On top of a robot's forearm, a 4 mm air tube splits in two and a servo's 3 mm lead plugs into its extension; this part closes the gap between the forearm's side plates there and holds both. The plates are 4 mm thick and 30 mm apart, their straight top edge lies 52 mm above the elbow-to-wrist line, and they have 2.4 mm holes for 2.2 × 9.5 mm tapping screws 42 and 85 mm ahead of the elbow, at 46.5 mm height. A levelling rod 5 mm thick swings in the middle plane below and rises to 47.5 mm. The Y fitting is 9 mm wide and 6 mm high with a hole for a 2.2 × 13 mm screw, the lead's socket measures 16 × 4 × 10 mm, the only loads are tugs on tube and lead, and ten are made a year.

The rod below sets the section. A flat top of 2.5 mm has its underside at 49.5 mm, 2 mm above the rod's highest edge. Down each side runs a rail 7 mm wide and 10 mm deep, which gives the tapping screws 5.5 mm of grip and leaves a 16 mm channel for the rod.

I print it from PA12 powder in one piece, 57 mm long, because it combines clips, an eye and a pad that would otherwise be separate parts. PA12 also flexes enough for a snap.

The Y fitting sits on a 4.5 mm pad. Pad and top together give its screw 7 mm of thread. Two clips with a 3.2 mm bore and a 2.4 mm mouth take the 3 mm lead. The socket is pushed into an eye drawn 0.04 mm tighter than itself. Powder printing strays by up to about 0.3 mm, so that grip can't be counted on: I file a tight eye until the socket goes in, and a drop of hot glue holds it while the plug is drawn.

The part in CadQuery (millimetres):

```python
"""Bridge. Closes the top of the forearm and carries the Y fitting and the servo's lead.
x runs forward from the elbow; z = 0 is the flat top, 52 mm above the elbow-to-wrist line."""

import cadquery as cq

PILOT_HOLE = 1.7  # for 2.2 tapping screws in nylon
PUSH_FIT = 0.04
FORE_GAP = 30
FORE_TOP = 52
BRIDGE_FROM, BRIDGE_TO, BRIDGE_T, RAIL_W, RAIL_H = 35, 92, 2.5, 7, 10
BRIDGE_SCREWS, WYE_X, WYE_PAD = ((42, 46.5), (85, 46.5)), 66, 4.5
LEAD_D, LEAD_Y, LEAD_CLIPS = 3, -11.5, (40, 88)  # the servo's lead on the bridge
LEAD_SOCKET_X = 57
LEAD_SOCKET = (16, 4, 10)
UP = (True, True, False)

middle, length = (BRIDGE_FROM + BRIDGE_TO) / 2, BRIDGE_TO - BRIDGE_FROM
bridge = (
    cq.Workplane("XY", origin=(middle, 0, -RAIL_H))
    .box(length, FORE_GAP, RAIL_H, centered=UP)
    .edges("|Y and >Z")
    .fillet(2)
)
channel = cq.Workplane("XY", origin=(middle, 0, -BRIDGE_T - RAIL_H)).box(
    length, FORE_GAP - 2 * RAIL_W, RAIL_H, centered=UP
)
screws = (
    cq.Workplane("XZ")
    .pushPoints([(x, z - FORE_TOP) for x, z in BRIDGE_SCREWS])
    .circle(PILOT_HOLE / 2)
    .extrude(FORE_GAP, both=True)
)
bridge = bridge.cut(channel).cut(screws)

wye = cq.Workplane("XY", origin=(WYE_X, 0, 0))
bridge = bridge.union(wye.circle(4.5).extrude(WYE_PAD))
bridge = bridge.cut(wye.circle(PILOT_HOLE / 2).extrude(RAIL_H, both=True))

clip = (  # the lead snaps into two clips
    cq.Workplane("YZ", origin=(0, LEAD_Y, 0))
    .rect(2 * LEAD_D, LEAD_D + 1, centered=(True, False))
    .extrude(2, both=True)
    .moveTo(0, LEAD_D / 2 + 0.2)
    .circle(LEAD_D / 2 + 0.1)
    .extrude(2, both=True, combine="cut")
    .moveTo(0, LEAD_D / 2 + 0.2)
    .rect(0.8 * LEAD_D, LEAD_D, centered=(True, False))
    .extrude(2, both=True, combine="cut")
)
for x in LEAD_CLIPS:
    bridge = bridge.union(clip.translate((x, 0, 0)))

socket = cq.Workplane("XY", origin=(LEAD_SOCKET_X, LEAD_Y, 0))  # the lead's socket is pushed into an eye
bridge = bridge.union(
    socket.box(LEAD_SOCKET[0] / 2, LEAD_SOCKET[1] + 3, LEAD_SOCKET[2] + 1.5, centered=UP)
).cut(
    socket.box(LEAD_SOCKET[0], LEAD_SOCKET[1] - PUSH_FIT, LEAD_SOCKET[2] - PUSH_FIT, centered=UP)
)

result = bridge
```
